- Closes the inboard side of a hub-motor wheel, carries one bearing and drives the brake disc.
- Distances run inboard from the middle of the tread.
- Rim: face at 23, bore 148, six M4 threads on a 156 circle.
- Bearing: 42 outside, 12 wide, from 13 to 25. Its outer ring turns under the load.
- Lip seal: 20 × 30 × 5, outer face at 51, on a fixed 20 shaft.
- Brake disc: from 43 to 49, bore 40 with two flats 36 apart.
- Keep clear of windings that reach 18 at radii of 45 to 60, and of a brake housing from 38 on, with a 44 bore.
- Loads: 380 N on the wheel, shared by two bearings; 16 N m of braking.
- 400 a year; floors are mopped.

Bearing and rim must run true to each other. The bearing seat, the 148 spigot and the joint face therefore all lie on the inner side and are turned in one chucking, from 6061-T6 aluminium. The seat is 0.02 under 42, a press fit that keeps the turning outer ring from creeping.

A 5 mm flange, 172 across, takes the six screws. Braking asks 16 N m / 0.078 m = 205 N at their circle, or 34 N each. The inner face stays at 21, which is 3 mm clear of the windings.

Inboard, a 40 mm sleeve passes through the brake housing with 2 mm all round. Two milled flats, 14 long, drive the disc. The seal sits in the sleeve's end, where 3 mm of wall remains under the flats.

The part in CadQuery (millimetres):

```python
"""Inner hub cover. z runs inboard from the middle of the tread; SLEEVE_END alone is counted outboard, hence its minus. The brake disc sits on the sleeve's flats."""

import cadquery as cq

CLEAR = {3: 3.4, 4: 4.5, 5: 5.5, 6: 6.6, 8: 9}  # clearance holes, ISO 273 medium
LEAD_IN = 0.5
RIM_BORE = 148
RIM_W = 46
HUB_D, HUB_T, HUB_PCD, HUB_BOSS, SPIGOT = 172, 5, 156, 54, 2
BEARING, BEARING_AT = (20, 42, 12), 13  # 6004
SLEEVE_D, SLEEVE_END, SLEEVE_FLATS, SEAL = 40, -51, (36, 14), (30, 5)

BEARING_END = BEARING_AT + BEARING[2]
HUB_FACE = RIM_W / 2 + HUB_T


def cover_inside(spigot):
    """The side of a hub cover that looks at the stator, from the bearing seat out to the rim; z is the distance from the tread's middle."""
    c, r, face, seat = LEAD_IN, spigot / 2 - 0.02, RIM_W / 2, BEARING[1] / 2 - 0.01  # N7, as the outer ring turns under the load
    return [(seat, BEARING_END), (seat, BEARING_AT + c), (seat + c, BEARING_AT), (HUB_BOSS / 2 - c, BEARING_AT), (HUB_BOSS / 2, BEARING_AT + c),
            (HUB_BOSS / 2, face - SPIGOT), (r - c, face - SPIGOT), (r, face - SPIGOT + c), (r, face), (HUB_D / 2, face)]


INNER_COVER_OUTSIDE = [(HUB_D / 2, HUB_FACE - 1), (HUB_D / 2 - 1, HUB_FACE), (SLEEVE_D / 2, HUB_FACE), (SLEEVE_D / 2, -SLEEVE_END - 1), (SLEEVE_D / 2 - 1, -SLEEVE_END)]
RELIEF_R = 14.25
SEAL_SEAT = [(SEAL[0] / 2 + LEAD_IN, -SLEEVE_END), (SEAL[0] / 2, -SLEEVE_END - LEAD_IN), (SEAL[0] / 2, -SLEEVE_END - SEAL[1]), (RELIEF_R, -SLEEVE_END - SEAL[1])]

flats, length = SLEEVE_FLATS
flat_y = (flats / 2 + 25) / 2

result = (
    cq.Workplane("XZ")
    .polyline([*cover_inside(RIM_BORE), *INNER_COVER_OUTSIDE, *SEAL_SEAT, (RELIEF_R, BEARING_END)])
    .close()
    .revolve(360, (0, 0), (0, 1))
    .copyWorkplane(cq.Workplane("XY", origin=(0, 0, HUB_FACE)))
    .polarArray(HUB_PCD / 2, 0, 360, 6)
    .hole(CLEAR[4], HUB_T)
    .copyWorkplane(cq.Workplane("XY", origin=(0, 0, -SLEEVE_END)))
    .pushPoints([(0, flat_y), (0, -flat_y)])
    .rect(50, 25 - flats / 2)
    .cutBlind(-length)
)
```
